We need the block that takes gas from a flat base port into the end of a flow controller's body. Datum: port centre in the sealing plane, z up, body toward −x.

- Base: bore 4.6, counterbore 7.8 x 1.0, M5 threads at y ±15. The 7.6 mm gasket is 2.2 thick and must lose 0.2 as the faces meet.
- A gasket sleeve (bore 8.6, collar 10.3, length 3.7) must push wholly into the block. Its flat ring, 0.2 thick, stays between the faces.
- Body joint at x −7.9, flow axis z 14: M4 on a 19 square, 2 mm dowels 24 apart, seal ring 17/16 taking 14 kN. The joint face also presses a screen's rim, 12.2 to 12.9 across; gas should reach the whole screen.
- Helium must reach the gasket's outside from above.

Room: x to 12, y ±21, z to 28.3. Proof 10 bar, nitrous oxide. 3,000 a year.

The port side settles most of this block. A counterbore 1.0 deep, with the base's own, leaves 2.0 for a 2.2 gasket. Round it runs a ring groove, 8.5 to 10.4 across and 3.8 deep, which swallows the 3.7 sleeve. The face inside the groove is sunk 0.25 to house the flat ring. Only a pad of 18 mm touches the base, as the rest is cut back by 0.15, so the bolts press where the gasket is.

A 4.6 bore rises to meet a 4 mm cross drilling at z 14. That opens into a chamber 12 across and 2.5 deep, which spreads the gas over the screen yet leaves its rim backed.

A 2.1 mm hole from the top opens into the ring groove for helium.

The block is milled from 316L, 14.5 x 39 x 28, with the port face turned and the joint face lapped. Counterbores 4 deep sink the M4 heads and leave 10.5 mm under them.

The part in CadQuery (millimetres):

```python
"""Inlet block."""

from math import radians, tan
import cadquery as cq

PORT_PITCH, PORT_D, CROSS_D = 79.8, 4.6, 4
BOLT_PITCH, BOLT_HOLE = 30, 5.5
BOLT_SEAT_W = 10
BOLT_SEAT_DEPTH = 0.4
BLOCK_T, BLOCK_W, BLOCK_H = 14.5, 39, 28
PAD_D, PAD_H = 18, 0.15
W_SEAL_D, W_SEAL_DEPTH = 7.8, 1
RECESS_D, RECESS_DEPTH = 10.4, 0.25
TRENCH_D, TRENCH_DEPTH = 8.5, 3.8  # a flat base pushes the retainer wholly back into this ring groove
LEAK_D, LEAK_X = 2.1, 4.8  # helium test hole in the top
LEAK_DEPTH = 24.5  # it opens into the ring groove, where a pin pushes a used retainer out
END_PITCH, END_HOLE, HEAD_SEAT_D, HEAD_SEAT_DEPTH = 19, 4.3, 7.5, 4
PLATE_T = 1
DOWEL_D = 2
DOWEL_PITCH = 24
DOWEL_DEPTH = 4.5
SLIP = 0.03  # clearance of registers
BODY_L = 62
AXIS_Z, PORT_DEPTH = 14, 15.5  # the flow's axis and the port's drilling
BLOCK_IN = BODY_L / 2 + PLATE_T - PORT_PITCH / 2
BLOCK_OUT = BLOCK_IN + BLOCK_T
ENTRY_D = 12
ENTRY_DEPTH = 2.5


def ring(outside, inside, height):
    return cq.Workplane("XY").circle(outside / 2).circle(inside / 2).extrude(height)


def drilling(face, d, depth):
    """What a 140 degree drill takes out, from the face's origin inward."""
    drill = (
        cq.Workplane("XZ")
        .polyline([(0, 0), (0, -depth - d / 2 * tan(radians(20))), (d / 2, -depth), (d / 2, 0)])
        .close()
        .revolve(360, (0, 0, 0), (0, 1, 0))
    )
    return drill.val().moved(face.location)


PORT_FACE = cq.Plane(origin=(0, 0, 0), xDir=(1, 0, 0), normal=(0, 0, -1))
TOP_FACE = cq.Plane(origin=(0, 0, BLOCK_H), xDir=(1, 0, 0), normal=(0, 0, 1))
LEAK_FACE = cq.Plane(origin=(LEAK_X, 0, BLOCK_H), xDir=(1, 0, 0), normal=(0, 0, 1))
INNER_FACE = cq.Plane(origin=(BLOCK_IN, 0, AXIS_Z), xDir=(0, 1, 0), normal=(-1, 0, 0))
OUTER_FACE = cq.Plane(origin=(BLOCK_OUT, 0, AXIS_Z), xDir=(0, 1, 0), normal=(1, 0, 0))


def end_block():
    """Origin at the port's mouth; the body lies toward -x."""
    return (
        cq.Workplane("XY")
        .center(BLOCK_IN + BLOCK_T / 2, 0)
        .box(BLOCK_T, BLOCK_W, BLOCK_H, centered=(True, True, False))
        .cut(ring(2 * BLOCK_W, PAD_D, PAD_H))
        .copyWorkplane(cq.Workplane(PORT_FACE))
        .cboreHole(W_SEAL_D, RECESS_D, RECESS_DEPTH, W_SEAL_DEPTH)
        .cut(drilling(PORT_FACE, PORT_D, PORT_DEPTH))
        .cut(ring(RECESS_D, TRENCH_D, TRENCH_DEPTH))
        .cut(drilling(INNER_FACE, CROSS_D, -BLOCK_IN))
        .copyWorkplane(cq.Workplane(INNER_FACE))
        .pushPoints([(-DOWEL_PITCH / 2, 0), (DOWEL_PITCH / 2, 0)])
        .hole(DOWEL_D + SLIP, DOWEL_DEPTH)
        .copyWorkplane(cq.Workplane(TOP_FACE))
        .pushPoints([(0, -BOLT_PITCH / 2), (0, BOLT_PITCH / 2)])
        .hole(BOLT_HOLE)
        .copyWorkplane(cq.Workplane(TOP_FACE))
        .pushPoints([(0, -(BOLT_PITCH + BOLT_SEAT_W) / 2), (0, (BOLT_PITCH + BOLT_SEAT_W) / 2)])
        .slot2D(2 * BOLT_SEAT_W, BOLT_SEAT_W, 90)
        .cutBlind(-BOLT_SEAT_DEPTH)
        .cut(drilling(LEAK_FACE, LEAK_D, LEAK_DEPTH))
        .copyWorkplane(cq.Workplane(OUTER_FACE))
        .rarray(END_PITCH, END_PITCH, 2, 2)
        .cboreHole(END_HOLE, HEAD_SEAT_D, HEAD_SEAT_DEPTH)
    )


block = (
    end_block()
    .copyWorkplane(cq.Workplane(INNER_FACE))
    .hole(ENTRY_D, ENTRY_DEPTH)  # spreads the gas over the screen
)

result = block
```
